The middle of a servo case carries motor, sensor and gear pins. Heights run from the case's underside, x from its middle, in mm.
- Lid seam 3.5, cover seam 36.7; there 29 wide on a 59.5 circle. Chassis opening: 0.75 larger all round.
- Motor Ø24×24: x −13.53, face 29, nose Ø6.2×1.6, M2 screws at y ±8.5, Ø2 vent 7.5 outward, pinion to 35.2.
- First wheel Ø21.4: x −1.2, 32.5 to 35, with a recess Ø9.5×0.5 underneath.
- Centre-pin bush Ø5.5×3: x −1.2, top 32.7, 135 N.
- Outer pin Ø2: x −14.7, from 37.4, 25 N; Ø11.4 free round it to 40.9.
- Output, x 14.4: bearing bore 8, 35.6 to 39.6, 275 N; sensor 13×13×5 below, face 29, bush Ø5.5×2.5, shaft Ø3, 2.2 screws with Ø7 washer heads at y ±9.
- Case screws 2.2: (±24, ±11.6).
- Grommet neck 7×5 on lid seam, +x end; board 53×25, top 4.5.
- 20,000 yearly.

Gears come from above and the motor from below, so I put a 1.5 mm deck between them, from 30.5 to 32. The part is injection moulded in PA6-GF30, and its walls lean 0.6 degrees to leave the mould.

The outer pin stands almost over the motor pinion. A hood covers the pinion, open toward the first wheel, and holds the pin 3.5 mm deep: 25 / (2 x 3.5) = 4 MPa.

The output bearing sits on a hollow boss, 7.97 mm across, with the sensor's shaft inside. It thickens to 9.2 mm below the bearing, where 275 N bends its foot with about 21 MPa. Ribs under the deck run from the motor seat and the sensor pocket to the walls.

A 1.9 mm peg enters the motor's vent, so the motor fits one way round. Curved walls guide its can. The sensor stands 0.3 mm proud of its pocket, so its screws clamp it. Two pairs of ribs hold the board down.

The model, in build123d:

```python
"""Middle body."""

import math
from collections import namedtuple
from build123d import *

CASE_L, CASE_W, CORNER_R = 59.5, 29, 2
LID_TOP = 3.5
SEAM = 36.7
SEAM_BREAK = 0.2
DRAFT = 0.6
WALL = 1.7
RIB = 1.2
FLOOR_R = 0.5
LAP, LAP_INSET, LAP_PLAY = 1, 0.8, 0.1  # lips that locate the case parts on each other
FLARE = (SEAM - LID_TOP) * math.tan(math.radians(DRAFT))
OUTPUT_X = 14.4
SCREW_X = 24
SCREW_Y = 11.6
COLUMN_BORE = 2.9
POST_R = 2.2
COLUMN_R = 2.4
SCREWS = [(sx * SCREW_X, sy * SCREW_Y) for sx in (-1, 1) for sy in (-1, 1)]
Stage = namedtuple("Stage", "module pinion wheel face backlash")
FIRST, SECOND = Stage(0.3, 12, 70, 2.5, 0.04), Stage(0.5, 11, 43, 2, 0.04)
FINAL = Stage(0.6, 12, 40, 6, 0.02)
SHIFT = 0.35
FIRST_OPENING = 0.03  # added to the first centre distance, for the acetal wheel to swell
FIRST_Z = 32.5
FINAL_Z = 38.3
CENTRE_X = OUTPUT_X - FINAL.module * (FINAL.pinion + FINAL.wheel) / 2
OUTER_X = CENTRE_X - SECOND.module * (SECOND.pinion + SECOND.wheel) / 2
MOTOR_X = CENTRE_X - FIRST.module * (FIRST.pinion + FIRST.wheel) / 2 - FIRST_OPENING
LIGHT_PRESS = 0.06
SPIGOT_PLAY = 0.03
SEAT_PLAY = 0.05
COLLAR, END_FLOAT, LEAD_IN = 0.2, 0.1, 0.3  # a collar at each end of a gear takes its thrust
STUB_L = 2
OUTER_PIN_D = 2
OUTER_PIN_Z = 37.4
BUSH_D, BUSH_L, BUSH_BREAK, BUSH_BOSS_D = 5.5, 3, 0.15, 8.5
PIN_BOSS_D = 5.5
DECK_BOSS_Z = FIRST_Z + FIRST.face - STUB_L - COLLAR - END_FLOAT
CENTRE_PIN_Z = DECK_BOSS_Z - BUSH_L
HUB_H = 2.7
BEARING_BORE = 8
BEARING_W = 4
SPIGOT_D = BEARING_BORE - SPIGOT_PLAY
SPIGOT_FOOT_D = 9.2
LOWER_BEARING_Z = FINAL_Z - HUB_H
DECK_LOW, DECK_TOP, SEAT_Z = 30.5, 32, 29
HOOD_D, HOOD_BORE, HOOD_ROOF, HOOD_TOP, WHEEL_ROOM = 7.6, 5.2, 35.6, 40.9, 0.5
CRADLE_H, CRADLE_W, CRADLE_PLAY = 4, 13, 0.1
MOTOR_D = 24
MOTOR_BOSS_D = 6.2
MOTOR_BOSS = 1.6
NOSE_ROOM = 0.3  # over the motor's nose, which only centres it; the screws draw its face onto the seat
MOTOR_SCREW_CLEAR = 2.2
MOTOR_SCREW_Y = 8.5
VENT_X = -7.5
PEG_D = 1.9
PEG_L = 1.2
MOTOR_SCREWS = [(MOTOR_X, side * MOTOR_SCREW_Y) for side in (-1, 1)]
POT_W, POT_H, POT_BUSH_D, POT_BUSH, POT_SHAFT, POT_PLAY = 13, 5, 5.5, 2.5, 3, 0.1
POT_PROUD = 0.3
POT_SCREW_Y = 9
POT_SCREW_L = 5
POT_PILOT = 1.8
POT_SCREWS = [(OUTPUT_X, side * POT_SCREW_Y) for side in (-1, 1)]
LEDGES_X, LEDGE_Y = (-2, 18), 11.7
NECK_W = 7
NECK_H = 5


def level(z):
    return Plane.XY.offset(z)


def case_plan(z, inset=0, post_r=0):
    """The outline of the case at height z, drawn in by inset, less the corner posts."""
    with BuildSketch(level(z)) as plan:
        Circle(CASE_L / 2 - inset)
        Rectangle(2 * CASE_L, CASE_W - 2 * inset, mode=Mode.INTERSECT)
        if post_r:
            with Locations(*SCREWS):
                Circle(post_r, mode=Mode.SUBTRACT)
        fillet([v for v in plan.vertices() if abs(v.Y) > 1], 1 if post_r else CORNER_R - inset)
    return plan.sketch


def drafted(plan, height, end_r=0):
    """A prism that narrows by the draft angle as it leaves its plan; end_r rounds its far edge."""
    with BuildPart() as prism:
        extrude(plan, height)
        draft(prism.faces().filter_by(Plane.XY, reverse=True), Plane(plan.face().center(), z_dir=(0, 0, height)), DRAFT)
        if end_r:
            fillet(edges_at(prism, plan.face().center().Z + height), end_r)
    return prism.part


def discs(z, diameter, *places):
    with BuildSketch(level(z)) as plan:
        with Locations(*(places or [(0, 0)])):
            Circle(diameter / 2)
    return plan.sketch


def half_section(points, x=0):
    """A profile of (radius, height) to revolve about the upright axis at x."""
    with BuildSketch(Plane.XZ.shift_origin((x, 0, 0))) as profile:
        with BuildLine():
            Polyline(*points, close=True)
        make_face()
    return profile.sketch


def upright(x):
    return Axis((x, 0, 0), (0, 0, 1))


def pin_seat(x, diameter, mouth, floor, lead_in=LEAD_IN):
    """A blind hole with a lead-in, into which a gear pin or its bush is pushed."""
    r = diameter / 2
    return half_section([(0, floor), (r, floor), (r, mouth + math.copysign(lead_in, floor - mouth)), (r + lead_in, mouth), (0, mouth)], x)


def edges_at(part, z):
    """The outer edges of the flat face at height z."""
    return part.faces().filter_by(Plane.XY).filter_by_position(Axis.Z, z - 0.01, z + 0.01).sort_by(SortBy.AREA)[-1].outer_wire().edges()


def tip_diameter(module, count, shift):
    return module * (count + 2 + 2 * shift)


def grommet_notch(z, height):
    """The way for the grommet's neck through the end wall."""
    with BuildPart() as notch:
        with BuildSketch(level(z)):
            with Locations((CASE_L / 2, 0)):
                Rectangle(4 * WALL, NECK_W)
        extrude(amount=height, taper=DRAFT)
    return notch.part


def pinion_room():
    """The seat for the motor's nose, and the room for its pinion under the hood."""
    r, nose, step = HOOD_BORE / 2, (MOTOR_BOSS_D + SEAT_PLAY) / 2, SEAT_Z + MOTOR_BOSS + NOSE_ROOM
    return half_section([(0, SEAT_Z), (nose + LEAD_IN, SEAT_Z), (nose, SEAT_Z + LEAD_IN), (nose, step), (r + 0.05, step), (r, HOOD_ROOF), (0, HOOD_ROOF)], MOTOR_X)


rebate = LID_TOP + LAP
pot_low, pocket = SEAT_Z - POT_H + POT_PROUD, POT_W + 2 * POT_PLAY
cradle_r = MOTOR_D / 2 + CRADLE_PLAY
with BuildPart() as hood:
    # Covers the motor pinion, is open toward the first wheel and carries the outer pin
    extrude(discs(DECK_TOP, HOOD_D, (MOTOR_X, 0)), OUTER_PIN_Z - DECK_TOP, taper=DRAFT)
    extrude(discs(DECK_TOP, PIN_BOSS_D, (OUTER_X, 0)), HOOD_TOP - DECK_TOP, taper=DRAFT)
    wheel_room = tip_diameter(FIRST.module, FIRST.wheel, -SHIFT) + 2 * WHEEL_ROOM
    extrude(discs(DECK_TOP, wheel_room, (CENTRE_X, 0)), HOOD_TOP - DECK_TOP, taper=-DRAFT, mode=Mode.SUBTRACT)

with BuildPart() as cradle:
    # Two curved walls that guide the motor's can onto its seat
    low, lean = SEAT_Z - CRADLE_H, CRADLE_H * math.tan(math.radians(DRAFT))
    wall = [(cradle_r - lean / 4, DECK_LOW), (cradle_r + lean, low + LEAD_IN), (cradle_r + lean + LEAD_IN, low), (cradle_r + RIB + lean, low), (cradle_r + RIB + 2.25 * lean, DECK_LOW)]
    revolve(half_section(wall, MOTOR_X), upright(MOTOR_X))
    with BuildSketch(level(low)):
        Rectangle(CASE_L, CRADLE_W)
    extrude(amount=DECK_LOW - low, taper=-DRAFT, mode=Mode.INTERSECT)

with BuildPart() as body:
    extrude(case_plan(LID_TOP, -FLARE), SEAM - LID_TOP, taper=DRAFT)
    chamfer(edges_at(body, LID_TOP) + edges_at(body, SEAM), SEAM_BREAK)

    # Lip, gear well, motor room and rebate
    extrude(case_plan(SEAM, LAP_INSET + LAP_PLAY), LAP)
    add(drafted(case_plan(SEAM + LAP, WALL, POST_R), DECK_TOP - SEAM - LAP, FLOOR_R), mode=Mode.SUBTRACT)
    add(drafted(case_plan(LID_TOP, WALL - FLARE, COLUMN_R), DECK_LOW - LID_TOP, FLOOR_R), mode=Mode.SUBTRACT)
    extrude(case_plan(LID_TOP, LAP_INSET - FLARE), LAP, mode=Mode.SUBTRACT)
    add(grommet_notch(LID_TOP, NECK_H), mode=Mode.SUBTRACT)
    for place in SCREWS:
        extrude(discs(rebate, COLUMN_BORE, place), (SEAM - LID_TOP) / 2, taper=DRAFT, mode=Mode.SUBTRACT)
        extrude(discs(SEAM + LAP, COLUMN_BORE - 0.2, place), -(SEAM - LID_TOP) / 2, taper=DRAFT, mode=Mode.SUBTRACT)

    # Ribs that hold the board down
    with BuildSketch(level(rebate)):
        with Locations(*[(x, 0) for x in LEDGES_X]):
            Rectangle(RIB - 0.3, CASE_W - 2 * WALL + 1)
            Rectangle(RIB, 2 * LEDGE_Y, mode=Mode.SUBTRACT)
    extrude(amount=DECK_LOW + 0.2 - rebate, taper=-DRAFT)

    # Motor seat with its screw bosses and peg, and the cradle
    extrude(discs(SEAT_Z, MOTOR_BOSS_D + 2 * WALL, (MOTOR_X, 0)), DECK_LOW - SEAT_Z, taper=-DRAFT)
    with BuildSketch(level(SEAT_Z)):
        with Locations((MOTOR_X, 0)):
            Rectangle(RIB, CASE_W - WALL)
            Rectangle(2 * cradle_r + RIB, RIB)
    extrude(amount=DECK_LOW - SEAT_Z, taper=-DRAFT)
    for place in MOTOR_SCREWS:
        extrude(discs(SEAT_Z, MOTOR_SCREW_CLEAR + 2 * RIB, place), DECK_LOW - SEAT_Z, taper=-DRAFT)
        extrude(discs(SEAT_Z, MOTOR_SCREW_CLEAR, place), DECK_TOP - SEAT_Z, mode=Mode.SUBTRACT)
    extrude(discs(DECK_LOW, PEG_D, (MOTOR_X + VENT_X, 0)), SEAT_Z - PEG_L - DECK_LOW, taper=DRAFT)
    chamfer(edges_at(body, SEAT_Z - PEG_L), LEAD_IN)
    add(cradle.part)
    add(hood.part)
    revolve(pinion_room(), upright(MOTOR_X), mode=Mode.SUBTRACT)

    # Potentiometer pocket and screw bosses; the ribs of its seat run on to the side walls and the centre pin
    with BuildSketch(level(pot_low)):
        with Locations((OUTPUT_X, 0)):
            RectangleRounded(pocket + 2 * RIB, pocket + 2 * RIB, RIB)
        with Locations(*POT_SCREWS):
            Circle(PIN_BOSS_D / 2)
    extrude(amount=DECK_LOW - pot_low, taper=-DRAFT)
    with BuildSketch(level(pot_low)):
        with Locations((OUTPUT_X, 0)):
            RectangleRounded(pocket, pocket, 0.6)
    extrude(amount=DECK_LOW - pot_low, taper=DRAFT, mode=Mode.SUBTRACT)
    with BuildSketch(level(SEAT_Z)):
        with Locations((OUTPUT_X, 0)):
            Rectangle(RIB, CASE_W - WALL)
        with Locations((CENTRE_X, 0)):
            Rectangle(OUTPUT_X + (pocket + RIB) / 2 - CENTRE_X, RIB, align=(Align.MIN, Align.CENTER))
    extrude(amount=DECK_LOW - SEAT_Z, taper=-DRAFT)
    extrude(discs(pot_low, POT_PILOT, *POT_SCREWS), POT_SCREW_L + 0.6, mode=Mode.SUBTRACT)

    # Seats for the centre pin's bush and the outer pin
    extrude(discs(SEAT_Z, BUSH_BOSS_D, (CENTRE_X, 0)), DECK_LOW - SEAT_Z, taper=-DRAFT)
    extrude(discs(DECK_TOP, BUSH_BOSS_D, (CENTRE_X, 0)), DECK_BOSS_Z - DECK_TOP)
    revolve(pin_seat(CENTRE_X, BUSH_D - LIGHT_PRESS, DECK_BOSS_Z, CENTRE_PIN_Z, BUSH_BREAK), upright(CENTRE_X), mode=Mode.SUBTRACT)
    revolve(pin_seat(OUTER_X, OUTER_PIN_D + SPIGOT_PLAY, HOOD_TOP, OUTER_PIN_Z), upright(OUTER_X), mode=Mode.SUBTRACT)

    # Boss for the lower bearing, with the potentiometer's bush and shaft inside it
    r, bush, shaft = SPIGOT_D / 2, (POT_BUSH_D + SEAT_PLAY) / 2, POT_SHAFT / 2 + 0.6
    top, bush_top = LOWER_BEARING_Z + BEARING_W, SEAT_Z + POT_BUSH + 0.2
    extrude(discs(SEAT_Z, POT_BUSH_D + 2 * WALL, (OUTPUT_X, 0)), DECK_LOW - SEAT_Z, taper=-DRAFT)
    boss = [(0, DECK_TOP), (SPIGOT_FOOT_D / 2, DECK_TOP), (SPIGOT_FOOT_D / 2 - 0.05, LOWER_BEARING_Z), (r, LOWER_BEARING_Z), (r, top - LEAD_IN), (r - LEAD_IN, top), (0, top)]
    revolve(half_section(boss, OUTPUT_X), upright(OUTPUT_X))
    way = [(0, SEAT_Z), (bush + LEAD_IN, SEAT_Z), (bush, SEAT_Z + LEAD_IN), (bush, bush_top), (shaft + 0.15, bush_top), (shaft, top), (0, top)]
    revolve(half_section(way, OUTPUT_X), upright(OUTPUT_X), mode=Mode.SUBTRACT)

result = body.part
```
